Needed: a hanger for the rear voice sounder, under the roof of the driver's guard. The roof is steel plate; its underside is our datum.

The sounder's axis is horizontal and lies 134 mm below the datum. It weighs 0.45 kg, points to the rear, and has two M5 threads in its back, 18 mm either side of the axis. Its cable leaves the back on the left, 43 mm from the axis, climbs to the roof and must not be touched. Allow for 5 g as the truck crosses floor joints. The spot is indoors and within sight of the driver, so no sharp corners, please. Quantity: 200 a year.

At 5 g the sounder pulls with 22 N on an arm of 134 mm, 3 N·m at the roof. That is very little, so the simplest shape will do: a flat tab that hangs from the roof, welded along its upper edge.

I cut it from 5 mm S355 plate, 64 mm wide. At the weld, 3 N·m gives 11 MPa, so fatigue is no concern. The width keeps 11 mm to the cable and leaves good edges outside the screw holes.

The holes are 5.5 mm, 36 mm apart and 134 mm below the roof. The tab ends 32 mm below them in a nearly full half circle, so there is no corner at head height. Everything is cut in one pass, and the tab is painted with the guard.

CAD program (build123d, mm):

```python
"""Rear tab. Heights are measured from the ground: the roof's underside, the brief's datum, lies at z = 2174."""

from math import radians, sin, tan
from build123d import *

ROOF_Z = 2180
ROOF_T = 6
SOUNDER_Z = 2040
UP = (0, 0, 1)
RIGHT = (1, 0, 0)
AHEAD = (0, 1, 0)
CUT = Mode.SUBTRACT
CLEARANCE = {3: 3.4, 4: 4.5, 4.2: 5, 5: 5.5, 6: 6.6, 8: 9, 10: 11, 12: 13.5, 16: 17.5}


def edges_through(points, closed=True):
    """Lines through points (u, v); a third number rounds that corner."""
    spans = []
    for k, point in enumerate(points):
        here = Vector(point[:2])
        if len(point) == 2:
            spans.append((here, None, here))
            continue
        back, on = ((Vector(points[i % len(points)][:2]) - here).normalized() for i in (k - 1, k + 1))
        half, r = radians(back.get_angle(on)) / 2, point[2]
        spans.append((here + back * (r / tan(half)), here + (back + on).normalized() * (r / sin(half) - r), here + on * (r / tan(half))))
    edges = []
    for k, (start, middle, end) in enumerate(spans):
        if middle is not None:
            edges.append(Edge.make_three_point_arc(start, middle, end))
        following = spans[(k + 1) % len(spans)][0]
        if (closed or k + 1 < len(spans)) and (following - end).length > 1e-5:
            edges.append(Edge.make_line(end, following))
    return edges


def outline(points):
    return Face(Wire(edges_through(points)))


def mirrored(half):
    return [*half, *[(-p[0], *p[1:]) for p in reversed(half)]]


def plate(axis, start, end, points, mode=Mode.ADD):
    """Extrudes an outline along x (points are y, z), y (x, z) or z (x, y)."""
    plane, way = {"x": (Plane.YZ.offset(start), RIGHT), "y": (Plane.XZ.offset(-start), AHEAD), "z": (Plane.XY.offset(start), UP)}[axis]
    extrude(plane * (points if isinstance(points, Face) else outline(points)), end - start, dir=way, mode=mode)


def rods(d, starts, way, length, mode=Mode.ADD):
    extrude([Face(Wire.make_circle(d / 2, Plane(start, z_dir=way))) for start in starts], length, dir=way, mode=mode)


def holes(d, starts, way, depth):
    rods(d, starts, way, depth, CUT)


half = 32
drop = SOUNDER_Z

top = ROOF_Z - ROOF_T
with BuildPart() as part:
    plate("y", 0, 5, mirrored([(half, top), (half, drop - half, half - 0.5)]))
    holes(CLEARANCE[5], [(u, 0, drop) for u in (-18, 18)], AHEAD, 5)

result = part.part
```
